A mecanum wheel 88 mm across has ten free rollers between two plates, and this is the outer one for right-handed wheels, 200,000 a year. Zero is the wheel's centre, z pointing outward. The rollers' centres lie on a 36 mm radius at z = 0. Their axes slant 45° to the axle, and on the roller at +x the outer end leans toward +y. A roller is 35 mm long and 12.2 mm across at its ends, and turns on a 2 x 40 mm steel pin. The inner plate meets this one at z = 0 and will follow its joint. A hexagonal driver, 6.6 mm across flats, reaches from z = -1.2 to 6.8 with a 2.3 mm screw in its end. A cap 46.6 mm across covers the outside, resting at z = 8 and 15. Its 2 mm peg, 9 mm from the axis and at 58° from +x toward +y, reaches in to z = 6.8 and keeps it from turning. One roller end may carry 48 N. Rollers are loaded by hand.

The slanted pins rule out drilled holes, which would need a slide for each. Each pin end lies instead in a pocket that is open toward the inner plate, so the mould's core forms all ten and the inner plate shuts them.

Ten teeth, their tips rounded to a 4.6 mm radius, stand 0.4 mm off the roller ends and stay inside the 44 mm outline. They are hollowed from behind to keep the ABS walls thin. The pockets nip the 2 mm pins between flats that are 1.92 mm apart at their deepest and, with 1° of draft, 1.95 to 1.98 mm apart where they grip the pin. This nip of 0.02 to 0.05 mm lets the rollers stand by themselves while the wheel is built. Funnels guide the pins in.

Three screw bosses stand on a 15 mm radius at 0, 108 and 252°. These are whole steps of the 36° roller pitch, and uneven, so the plates fit in one position only. A tapered hexagonal socket, 6.85 mm at its mouth, takes the driver. The dished web at z = 8 takes the wheel screw and the cap.

The model, in FreeCAD:

```python
"""Right-hand outer hub."""

import FreeCAD as App
import Part
from FreeCAD import Vector
from math import cos, dist, pi, radians, sin, tan

DRAFT = 1.0
PIN_DRAFT = 0.6
SCREW_D = 2.3
SCREW_L = 8
PILOT = 1.8
CLEAR = 2.6
BOSS_D = 4.4
PIN_D = 2
PIN_NIP = 1.92
WHEEL_R = 44
ROLLERS, SLANT, ROLLER_CIRCLE = 10, 45, 36
ROLLER_L = 35
ROLLER_PIN_L = 40
HUB_HALF, HUB_R, HUB_WALL, DRUM_R, LUG_R, LUG_PLAY = 17.6, 28.5, 1.2, 22.2, 4.6, 0.4
CAP_R, CAP_SPOKES, CAP_TURN, DISH = 23.5, 5, 22, 8
HUB_SCREWS = (0, 108, 252)
HUB_SCREW_CIRCLE = 15
CAP_PEG = 9
HEX_AF = 6.5


def polar(r, angle):
    return (r * cos(radians(angle)), r * sin(radians(angle)))


def inset(points, by):
    """The outline with each edge moved inward."""
    edges = list(zip(points, [*points[1:], points[0]]))
    way = 1 if sum(a[0] * b[1] - b[0] * a[1] for a, b in edges) > 0 else -1
    lines = []
    for a, b in edges:
        nx, ny = way * (a[1] - b[1]) / dist(a, b), way * (b[0] - a[0]) / dist(a, b)
        lines.append((nx, ny, nx * a[0] + ny * a[1] + by))
    return [((c * e - b * f) / (a * e - b * d), (a * f - c * d) / (a * e - b * d)) for (a, b, c), (d, e, f) in zip([lines[-1], *lines], lines)]


def lean(height, draft=DRAFT):
    return height * tan(radians(draft))


def polygon_face(points):
    return Part.Face(Part.makePolygon([*points, points[0]]))


def ruled(*rings):
    """A ruled loft through polygons, whose flat sides stay planes."""
    rings = [[Vector(*p) for p in ring] for ring in rings]
    faces = [polygon_face(rings[0]), polygon_face(rings[-1])]
    for low, high in zip(rings, rings[1:]):
        for a, b, c, d in zip(low, [*low[1:], low[0]], [*high[1:], high[0]], high):
            flat = abs((b - a).cross(d - a).normalize().dot(c - a)) < 1e-7
            if flat:
                faces.append(polygon_face([a, b, c, d]))
            else:
                faces.append(Part.makeRuledSurface(Part.makeLine(a, b), Part.makeLine(d, c)))
    shell = Part.makeShell(faces)
    shell.sewShape()
    return Part.makeSolid(shell)


def at_height(points, z):
    return [(x, y, z) for x, y in points]


def block(points, z0, z1, draft=DRAFT):
    """Extrudes an outline from z0 to z1; it narrows on the way by the draft."""
    return ruled(at_height(points, z0), at_height(inset(points, lean(abs(z1 - z0), draft)), z1))


def turned(profile, at=(0, 0)):
    """Revolves a profile of (radius, z) about an axis along z."""
    face = polygon_face([Vector(r, 0, z) for r, z in profile])
    return face.revolve(Vector(0, 0, 0), Vector(0, 0, 1), 360).translated(Vector(*at, 0))


def post(d, root, tip, at=(0, 0)):
    """A round boss from its root down to its tip, where it is d across."""
    height = root - tip
    return Part.makeCone(d / 2, d / 2 + lean(height, PIN_DRAFT), height, Vector(*at, tip))


def hole(d, z0, z1, at=(0, 0)):
    return Part.makeCylinder(d / 2, z1 - z0, Vector(*at, z0))


def pilot(z, at=(0, 0), deep=SCREW_L):
    """The hole in which a screw cuts its thread, with a lead-in at its mouth z."""
    return turned([(0, z), (SCREW_D / 2 + 0.1, z), (PILOT / 2 + 0.03, z + 0.4), (PILOT / 2 + 0.03 - lean(deep, PIN_DRAFT), z + deep), (0, z + deep)], at)


def trim(shape, place, skin=0):
    """Cuts off what lies above a plane that is lowered by the skin."""
    above = Part.makeBox(200, 200, 100, Vector(-100, -100, -skin))
    return shape.cut(above.transformed(place.toMatrix()))


def hexagon(across_flats):
    return [polar(across_flats / 2 / cos(pi / 6), 60 * k) for k in range(6)]


# Z along the roller, X away from the axle
roller_place = App.Placement(Vector(ROLLER_CIRCLE, 0, 0), App.Rotation(Vector(1, 0, 0), -SLANT))

# the face on which a tooth slopes from its tip down to the plate
tooth_back = roller_place * App.Placement(Vector(LUG_R, 0, ROLLER_L / 2 + LUG_PLAY + 3.2), App.Rotation(Vector(0, 1, 0), 17))


def lug():
    """The tooth that carries one end of the first roller."""
    face = ROLLER_L / 2 + LUG_PLAY
    arc = [Vector(*polar(LUG_R, a), face) for a in (-80, 0, 80)]
    outline = Part.Wire([
        Part.Arc(*arc).toShape(),
        *Part.makePolygon([arc[2], Vector(-16.6, 7, face), Vector(-16.6, -7, face), arc[0]]).Edges,
    ])
    tooth = Part.Face(outline).extrude(Vector(0, 0, 16)).transformed(roller_place.toMatrix())
    tooth = trim(tooth, tooth_back)
    tooth = trim(tooth, App.Placement(Vector(19.6, 0, HUB_HALF), App.Rotation(Vector(0, 0, 1), Vector(-1, 0, -0.2))))
    return tooth.common(turned([(CAP_R + 1.4, 4), (WHEEL_R, 4), (WHEEL_R - 1.2, 11.5), (40, HUB_HALF - 1.2), (CAP_R + 0.7, HUB_HALF - 0.15)]))


def pin_pocket():
    """The end of a roller's pin, and its way out toward the other plate, with a funnel. The outer plate nips the pin, so that the roller stands while the wheel is built."""
    reach, face, r = ROLLER_PIN_L / 2 + 0.15, ROLLER_L / 2 + LUG_PLAY, PIN_D / 2 + 0.05
    spot = lambda s, u: (s * sin(radians(SLANT)) + u * cos(radians(SLANT)), s * cos(radians(SLANT)) - u * sin(radians(SLANT)))
    start, floor, end, half = spot(15, -r), spot(reach, -r), spot(reach, r), PIN_NIP / 2
    way_out = [(end[0] + 0.2, 6), (start[0], 6)]
    pocket = ruled(*([(ROLLER_CIRCLE + way * (half + lean(floor[1] - z)), y, z) for y, z in (start, floor, end, *way_out)] for way in (-1, 1)))
    funnel = [(-r - 0.7, face - 0.1), (-r + 0.2, face + 0.9), (r - 0.2, face + 0.9), (r + 0.7, face - 0.1)]
    mouth = ruled(*([(ROLLER_CIRCLE + x, y, z) for y, z in (start, spot(s, -r), spot(s, r + reach - s), *way_out)] for x, s in funnel))
    return [pocket, mouth]


HUB_SCREW_SPOTS = [polar(HUB_SCREW_CIRCLE, angle) for angle in HUB_SCREWS]


def make_hub():
    """The outer one of a wheel's two plates."""
    coring = block([(17, 12.9), (33.6, 11.6), (33.6, 17.5), (30.4, 22), (13, 24.4)], 4, HUB_HALF - HUB_WALL - 0.7, 2)
    coring = trim(coring, tooth_back, 1.6)

    tooth = lug()
    for pocket in pin_pocket():
        tooth = tooth.cut(pocket)
    tooth = tooth.cut(coring)
    # the three-cornered facet on each tooth
    facet = block([(-5.5, 3.6), (-17, 6), (-11.5, 0.2)], 0.1, -0.55, 58)
    tooth = tooth.cut(facet.transformed(tooth_back.toMatrix()))

    plate, web, seat = HUB_HALF - HUB_WALL, DISH - HUB_WALL, HUB_HALF - 2.6
    hub = turned([
        (DRUM_R - 1.1, 0), (DRUM_R, 0),
        (DRUM_R + 0.2, seat - HUB_WALL), (CAP_R + 1.3, seat - HUB_WALL), (CAP_R + 1.35, plate), (HUB_R, plate),
        (HUB_R, HUB_HALF), (CAP_R + 2.9, HUB_HALF), (CAP_R + 2.2, HUB_HALF + 0.7),
        (CAP_R + 0.2, HUB_HALF + 0.7), (CAP_R, seat),
        (DRUM_R - 1, seat), (DRUM_R - 1.15, DISH), (0, DISH), (0, web), (DRUM_R - 1.2, web),
    ])
    hub = hub.fuse([tooth.rotated(Vector(0, 0, 0), Vector(0, 0, 1), k * 360 / ROLLERS) for k in range(ROLLERS)]).removeSplitter()

    # screws between the plates, the hexagon socket and the driver's bore
    posts = [post(BOSS_D, web, -1, at) for at in HUB_SCREW_SPOTS]
    posts.append(post(10.4, web, -1))
    hub = hub.fuse(posts).removeSplitter()
    for at in HUB_SCREW_SPOTS:
        hub = hub.cut(pilot(-1, at, SCREW_L - 1))
    hub = hub.cut(block(hexagon(HEX_AF + 0.35), -1, web, PIN_DRAFT))
    hub = hub.cut(hole(CLEAR, 0, DISH))
    hub = hub.cut(hole(2.2, web, DISH, polar(CAP_PEG, CAP_TURN + 180 / CAP_SPOKES)))
    return hub.removeSplitter()


result = make_hub()
Part.show(result)
```
